If a camera head's motor is cut at full speed, the head must come to rest softly at the end of its travel. This piece takes the blow.

- A 6 mm steel pin stands 5.5 mm out of a flat boss, 31 mm from the shaft's axis. The boss is 73 mm across.
- A lug on the shaft sweeps past, 1 mm above the boss and 6 mm thick. Its flank has a hollow of 6 mm radius, centred on the same 31 mm circle.
- The shaft's flange beside the lug has a radius of 25 mm.
- The next part's face lies 7 mm above the boss.
- Energy: about 2.4 J, to be stopped within some 10° of turn.
- The lug may come from either side.
- -10 to +40 °C, some damp.
- 60 a year.

2.4 J over 10° at a radius of 31 mm means a path of 5.4 mm and a mean force near 440 N. A sleeve round the pin has too little rubber for that, so I spread the buffer along the lug's path.

It is an arc on the 31 mm circle, 11 mm wide, whose end centres lie 14° each side of the pin. About 10 mm of rubber stands between pin and tip, roughly twice the path. Both ends are alike, for a blow from either side. Their 5.5 mm radius sits in the lug's 6 mm hollow, which keeps the rubber from slipping outward.

The width leaves 0.5 mm to the flange and ends level with the boss. At 6 mm thick it overlaps the lug by 5 mm and clears the next part by 1 mm.

Polyurethane sheet is cut by laser, without a mould. The 6.06 mm hole leaves a gap for bonding it to the pin. The stopping angle still has to be tested.

CAD program (build123d, mm):

```python
"""Drive buffer. Takes the head's swing should a drive be cut at full speed."""

from build123d import *

BOND = 0.06
STOP_D = 6
BUFFER_D = 11
STOP_R = 31
BUFFER_ARC = 14
BUFFER_T = 6

with BuildPart() as buffer:
    with BuildSketch():
        with BuildLine(mode=Mode.PRIVATE) as path:
            CenterArc((0, 0), STOP_R, -BUFFER_ARC, 2 * BUFFER_ARC)
        SlotArc(path.edge(), BUFFER_D)
        with Locations((STOP_R, 0)):
            Circle((STOP_D + BOND) / 2, mode=Mode.SUBTRACT)
    extrude(amount=BUFFER_T)

result = buffer.part
```
